Along each flank of a mobile robot runs a light that tells people nearby what it is doing; this part spreads the light and carries an LED strip 10 mm wide and 528 mm long. It hangs on an upright wall, 80 mm behind the robot's outer face. Lengths count from the end where a corner lens joins, heights from the top of a laser scanner's free slot, which nothing may enter. M4 threads in the wall lie 81, 236, 396 and 551 mm along and 41.5 mm up. A cover hangs over the outer part from 37 mm up, and a bracket's foot starts 48 mm up on the wall. At the far end a scanner's body has a corner 581 mm along and 68 mm in from the outer face, from 27 mm up. The corner lens is glued on with a flat tongue 58 mm wide. Use is indoors; 500 are needed a year.

Every cross-section can be the same, and 500 pieces of 0.6 m make 300 m a year, so I have a channel extruded in opal polycarbonate, which spreads the light, and saw it to length.

The channel has 2 mm walls. Its front is 35 mm high and stays under the cover. Its back is 47 mm high and reaches the threads, just below the bracket's foot. The screw holes lie 6.5 mm above the front wall's top edge, so the screws and driver pass over it. The strip sticks to the back wall and shines outward through the front. The floor between them gives the corner lens's tongue a flat glue face.

The piece is 598 mm long at its front. Its scanner end is mitred by 25°, so the back wall stops at 565 mm; cut square, it would run into the scanner's body. The four holes are 5.5 mm for M4, which takes up scatter in the welded wall.

The model, in CadQuery:

```python
"""Side lens. The corner lens joins at the -x end, 301 mm from x = 0; y counts inward from the robot's outer face, z up from the top of the free slot.
SCAN_Z, LENS_Z and LENS_SCREW_Z count from the ground."""

import math
import cadquery as cq

LENGTH = 800
SCAN_Z = 192
SCAN_ABOVE = 16
LENS_Z, LENS_FRONT, LENS_H, LENS_T = SCAN_Z + SCAN_ABOVE, 8, 35, 2
LENS_BACK, LENS_BACK_H, LENS_SCREW_Z, LENS_MITRE = 80, 47, 249.5, 25  # the end at the scanner is mitred to clear it
CORNER_LENS, SCANNER_ROOM, LENS_SEAM = 83, 114, 1  # what the corner lens and the scanner take of each side
SIDE_LENS_L = LENGTH - CORNER_LENS - LENS_SEAM - SCANNER_ROOM
LENS_SHIFT = (SCANNER_ROOM - CORNER_LENS - LENS_SEAM) / 2
SIDE_LENS_SCREWS = (-235, -80, 80, 235)
CLEAR = {3: 3.4, 4: 4.5, 5: 5.5, 6: 6.6, 8: 9}  # ISO 273, medium

LENS_SECTION = [(LENS_FRONT, 0), (LENS_BACK, 0), (LENS_BACK, LENS_BACK_H), (LENS_BACK - LENS_T, LENS_BACK_H), (LENS_BACK - LENS_T, LENS_T),
                (LENS_FRONT + LENS_T, LENS_T), (LENS_FRONT + LENS_T, LENS_H), (LENS_FRONT, LENS_H)]


def make_side_lens():
    """A length of the light band's extruded channel, with the scanner at its +x end. The screws pass over its front wall."""
    end = SIDE_LENS_L / 2
    lens = cq.Workplane("YZ").polyline(LENS_SECTION).close().extrude(end, both=True)
    mitre = (
        cq.Workplane("XY")
        .polyline([(end, 0), (end, LENS_BACK), (end - LENS_BACK * math.tan(math.radians(LENS_MITRE)), LENS_BACK)])
        .close()
        .extrude(LENS_BACK_H)
    )
    screws = (
        cq.Workplane("XZ", origin=(LENS_SHIFT, LENS_BACK - LENS_T, -LENS_Z))
        .pushPoints([(x, LENS_SCREW_Z) for x in SIDE_LENS_SCREWS])
        .circle(CLEAR[5] / 2)
        .extrude(-LENS_T)
    )
    return lens.cut(mitre).cut(screws)


result = make_side_lens()
```
